- Half of a robot forearm's skin, on the side of the wrist's belt. The other half meets it at the middle plane.
- Datum: y along the forearm from the elbow, z outward from the middle plane, x across.
- Frame plate: outer face at z 44, 46 across up to y 333, with shoulders that narrow by y 342 to a nose of 19.5 radius round the wrist axis at y 377.
- Belt pulleys centred at y 328 and 377, 18 and 25.5 across, out to z 53.5.
- Cross-ties: outer faces at x ±23, M3 threads at y 186 and 327, z 5.
- Metal straps: outer faces at x ±39.5, y 71.5 to 97, z up to 9.5, M3 threads at y 76, z 5.
- Bent fully either way, the wrist's 70 mm disc comes back to y 332.6 beside the frame.
- Splashes and knocks. Cables lie inside.
- Annual need: two.

Most of the forearm is slim; only the belt stands out. So the cover is a half tube from y 64 to 335, 82 across and 48 deep, with bevelled corners and a 2.5 wall. Over the belt a round-nosed tongue rises to z 56. Its wall is 1.8, which leaves 0.7 over the pulleys and round the plate's nose.

The wrist would strike a straight end. A hollow 3.5 deep and of 40 radius brings the end back to 331.5, 1.1 clear of the disc.

Six screws enter from the flanks. Four pass through bosses that reach in to the ties, so the skin is not drawn inward. At the straps the wall is thinned to 1.5 to lie over them.

Resin printing gives the long smooth faces that paint shows up, without a mould. The part is sanded and painted.

The model, in CadQuery:

```python
"""Forearm cover."""

import math
import cadquery as cq

FORE_LENGTH = 377
WALL = 2.5
CLEAR = {2: 2.4, 2.5: 2.9, 3: 3.4, 4: 4.5, 5: 5.5, 6: 6.6, 8: 9}  # ISO 273
ARM_WIDTH = 96
BEVEL = 16
BEVEL_R = 14
FORE_DEPTH, FORE_COVER, TONGUE_R, TONGUE_HALF, TONGUE_RAMP = 82, (64, 335), 22, 56, (303, 310)
FORE_SCREWS_Y, FORE_SCREW_Z, WRIST_NOTCH = (76, 186, 327), 5, (3.5, 40)  # WRIST_NOTCH: depth and radius of the hollow in the cover's end that lets the wrist bend to its stops
FORE_IN = 39
FORE_OUT = 44
TIE = (8, 9)
TIE_X = 19
ROOT_DISC = 97
ROOT_FLAT = 37.5
STRAP = (19, 2, 71.5)
SKIN = 2


def bevelled(depth, y0, y1, wall=0):
    """A length of the arm's section: depth along x, ARM_WIDTH across, bevelled and rounded, wall inside its surface."""
    return (
        cq.Workplane("XY", origin=(0, y0, 0))
        .box(depth - 2 * wall, y1 - y0, ARM_WIDTH - 2 * wall, centered=(True, False, True))
        .edges("|Y").chamfer(BEVEL - wall * (2 - math.sqrt(2)))
        .edges("|Y").fillet(BEVEL_R - wall)
    )


def tongue(wall):
    """The raised, round-nosed cheek over the wrist's belt."""
    start, full = TONGUE_RAMP
    r = TONGUE_R - wall
    z0, z1 = FORE_IN - 2 * bool(wall), TONGUE_HALF - wall
    cheek = (
        cq.Workplane("XY", origin=(0, 0, z0))
        .moveTo(-r, start + wall)
        .lineTo(r, start + wall)
        .lineTo(r, FORE_LENGTH)
        .threePointArc((0, FORE_LENGTH + r), (-r, FORE_LENGTH))
        .close()
        .extrude(z1 - z0)
        .edges("|Z and <Y").fillet(3 - wall)
        .faces(">Z").edges().chamfer(1.5 - wall / 2)
    )
    ramp = (
        cq.Workplane("YZ")
        .polyline([
            (start - 1 + wall, ARM_WIDTH / 2 - 1 - wall),
            (full + 1 + wall, TONGUE_HALF + 1 - wall),
            (start - 1, TONGUE_HALF + 1),
        ])
        .close()
        .extrude(30, both=True)
    )
    return cheek.cut(ramp)


low, high = FORE_COVER
cover = (
    bevelled(FORE_DEPTH, low, high)
    .union(tongue(0))
    .cut(bevelled(FORE_DEPTH, low, high, WALL))
    .cut(tongue(SKIN - 0.2))
)
cover = cover.cut(
    cq.Workplane("XY", origin=(0, 0, -60)).box(120, 450, 60.15, centered=(True, False, False))
)

# the plate's shoulders
cover = cover.cut(
    cq.Workplane("XY", origin=(0, high, 0)).box(60, 8, FORE_OUT + 0.3, centered=(True, False, False))
)

cover = cover.cut(
    cq.Workplane("YZ")
    .center(high - WRIST_NOTCH[0] + WRIST_NOTCH[1], 0)
    .circle(WRIST_NOTCH[1])
    .extrude(60, both=True)
)

boss_x = TIE_X + TIE[0] / 2
bosses = (
    cq.Workplane("YZ", origin=(boss_x, 0, FORE_SCREW_Z))
    .pushPoints([(y, 0) for y in FORE_SCREWS_Y[1:]])
    .circle(8 / 2)
    .extrude(FORE_DEPTH / 2 - 1 - boss_x)
)
screws = (
    cq.Workplane("YZ", origin=(0, 0, FORE_SCREW_Z))
    .pushPoints([(y, 0) for y in FORE_SCREWS_Y])
    .circle(CLEAR[3] / 2)
    .extrude(FORE_DEPTH / 2 + 1, both=True)
)
cover = cover.union(bosses).union(bosses.mirror("YZ")).cut(screws)

# room for the straps
cover = cover.cut(
    cq.Workplane("XY", origin=(0, STRAP[2] - 0.5, 0))
    .box(2 * (ROOT_FLAT + STRAP[1]), ROOT_DISC - STRAP[2] + 1, STRAP[0] / 2 + 0.5, centered=(True, False, False))
)

result = cover
```
